Each axis of an underwater pan-tilt head needs a front that carries its turning shaft, holds its gearmotor and keeps oil in and the sea out, down to 1000 m. A spring-loaded compensator keeps the oil just above the sea's pressure, so the seals bear only that small difference; the head weighs about 20 kg, the motor peaks at 15 N m, and 24 fronts are needed a year. Measured from the housing's end face, which has a 66 mm bore and four M4 threads on a 78 mm circle, the 20 mm shaft has bearing journals 8 to 20 mm outside and 4 to 16 mm inside, and a rotating part sweeps past 36 mm outside. The motor's flange lies 18 mm inside, with a 41.9 mm pilot 2 mm long and four M4 screws on a 54 mm circle.

Both bearings must line up, so I turn the nose from 6061-T6 bar and bore their 42 mm seat in one chucking, 0.02 mm tight. Two 6004 bearings sit in it, 24 mm apart between centres. The last 2 mm of the same bore take the motor's pilot, which centres the motor on the shaft.

A lip seal sits in a 35 mm seat, 7 mm deep, at the outer face. A spigot of 65.9 mm enters the housing for 18 mm and carries a 3 mm O-ring.

The flange is 90 mm across and 34 mm long, which leaves 2 mm to the rotating part. Four counterbored holes sink the M4 heads below its face for the same reason.

Torque is light work for the screws: 15 N m at 27 mm radius is 140 N on each motor screw, and less on the housing's. The motor's threads are blind, 8 mm deep.

The part in CadQuery (millimetres):

```python
"""Rotator nose. z = 0 is its outer face and the motor lies toward -z; the housing's end face is at z = -34."""

import math
import cadquery as cq

PORT, BIG_PORT = 11.11, 14.29  # 7/16-20 and 9/16-18 UNF threads; this part has none
POWER_PORT = 31.75  # 1 1/4-12 UNF thread; this part has none
PITCH = {3: 0.5, 4: 0.7, 5: 0.8, 6: 1, 8: 1.25, 10: 1.5, 12: 1.75, 16: 2, PORT: 1.27, BIG_PORT: 1.411, POWER_PORT: 2.117}
CORE = {3: 2.5, 4: 3.3, 5: 4.2, 6: 5, 8: 6.8, 10: 8.5, 12: 10.2, 16: 14, PORT: 9.9, BIG_PORT: 12.9, POWER_PORT: 29.5}
CLEAR = {3: 3.4, 4: 4.5, 5: 5.5, 6: 6.6, 8: 9, 10: 11, 12: 13.5}
GROOVE = {2: (1.6, 2.8), 3: (2.5, 4)}  # O-ring cord: depth and width of its groove
slip = 0.05  # what the slip fit takes off the spigot's radius
nip = 0.02  # interference of a bearing's ring
tilt_d = 90
nose_l, nose_spigot, rotator_bore, nose_pcd, gearmotor_pcd = 34, 18, 66, 78, 54


def tap(points, size, depth):
    """A blind thread, at its major diameter, with the tap drill's hole beyond it."""
    return points.cboreHole(CORE[size], size, depth, depth + math.ceil(2 * PITCH[size]))


def groove(r, z, cord):
    """Corners of an O-ring groove about z in a face of radius r, rising in z."""
    deep, wide = GROOVE[cord]
    root = round(r - deep, 1)
    return [(r, z - wide / 2), (root, z - wide / 2), (root, z + wide / 2), (r, z + wide / 2)]


nose_back = -nose_l - nose_spigot
nose_seal_z = -nose_l - 8
nose_r = rotator_bore / 2 - slip
nose_section = [(21.5, nose_back), (nose_r - 1, nose_back), (nose_r, nose_back + 1), *groove(nose_r, nose_seal_z, 3), (nose_r, -nose_l), (tilt_d / 2 - 0.5, -nose_l), (tilt_d / 2, 0.5 - nose_l),
                (tilt_d / 2, -2), (tilt_d / 2 - 2, 0), (18, 0), (17.5, -0.5), (17.5, -7), (16, -7), (16, -14), (21 - nip / 2, -14), (21 - nip / 2, nose_back + 0.5)]

nose = (
    cq.Workplane("XZ")
    .polyline(nose_section)
    .close()
    .revolve(360, (0, 0, 0), (0, 1, 0))
    .faces(">Z")
    .workplane(origin=(0, 0, 0))
    .polarArray(nose_pcd / 2, 45, 360, 4)
    .cboreHole(CLEAR[4], 7.5, 6, nose_l)
)
nose = tap(
    nose.faces("<Z").workplane(origin=(0, 0, nose_back)).polarArray(gearmotor_pcd / 2, 0, 360, 4),
    4,
    8,
)

result = nose
```
